Six equal posts carry the ring of range sensors and the lidar on top of a drone. Design one; the order is 120 a year.

The ring stands 100 mm above the hub's upper plate, face to face. The posts are spaced evenly on a circle of 56 mm radius. At the bottom an M3 screw comes up through 2 mm of plate, and at the top another comes down through 4 mm of plastic; each enters the post by 6 mm. The flight controller's case comes within about 11 mm of the axes of four posts, and leads run between them. The socket of the battery isolator, 8 mm high on the same plate, comes within 6.5 mm of the axes of the two front posts.

Ring and sensors weigh about 0.45 kg. They see 3 g sideways in flight and 11 g downwards in a hard landing. The lidar's readings suffer if the mast sways. Outdoor use, with dew.

Sway matters more than strength here. Sideways, 3 g on 0.45 kg is 13 N, or 2.2 N a post. With both ends held upright, a 6 mm rod bends with 2.2 N × 50 mm = 0.11 N m, about 6 MPa even where it is drilled. Six such rods in 6061-T6 give about 316 N/mm, so the ring moves some 0.04 mm if the joints are rigid. How far the joints give has to be measured.

A 6 mm rod also leaves about 8 mm to the controller's case, 3.5 mm to the isolator socket and room for the leads.

Each post is turned from bar to 100 mm, so that its faced ends set the height of the ring. Both ends have an M3 thread 8 mm deep in a hole drilled to 11 mm, which gives the screw its 6 mm and the tap some run-out. The edges have a 0.4 mm chamfer, and the post is anodised.

CAD program (OpenSCAD, mm):

```openscad
// Mast post.

$fn = 96;

M3 = 3;
M3_CORE = 2.5;
EDGE = 0.4;  // chamfer of the outer edge at each end
POST_D = 6;
POST_THREAD = 8;
POST_DRILL = 11;
MAST_L = 100;
eps = 0.01;

// Round hole that goes down from the XY plane.
module hole(d, depth) {
    translate([0, 0, -depth])
        cylinder(d = d, h = depth + eps);
}

module tapped(d, core, thread, drilled) {
    hole(d, thread);
    hole(core, drilled);
}

module rod(length) {
    r = POST_D / 2;
    difference() {
        rotate_extrude()
            polygon([
                [0, 0],
                [r - EDGE, 0],
                [r, EDGE],
                [r, length - EDGE],
                [r - EDGE, length],
                [0, length]
            ]);
        translate([0, 0, length])
            tapped(M3, M3_CORE, POST_THREAD, POST_DRILL);
        rotate([180, 0, 0])
            tapped(M3, M3_CORE, POST_THREAD, POST_DRILL);
    }
}

rod(MAST_L);
```
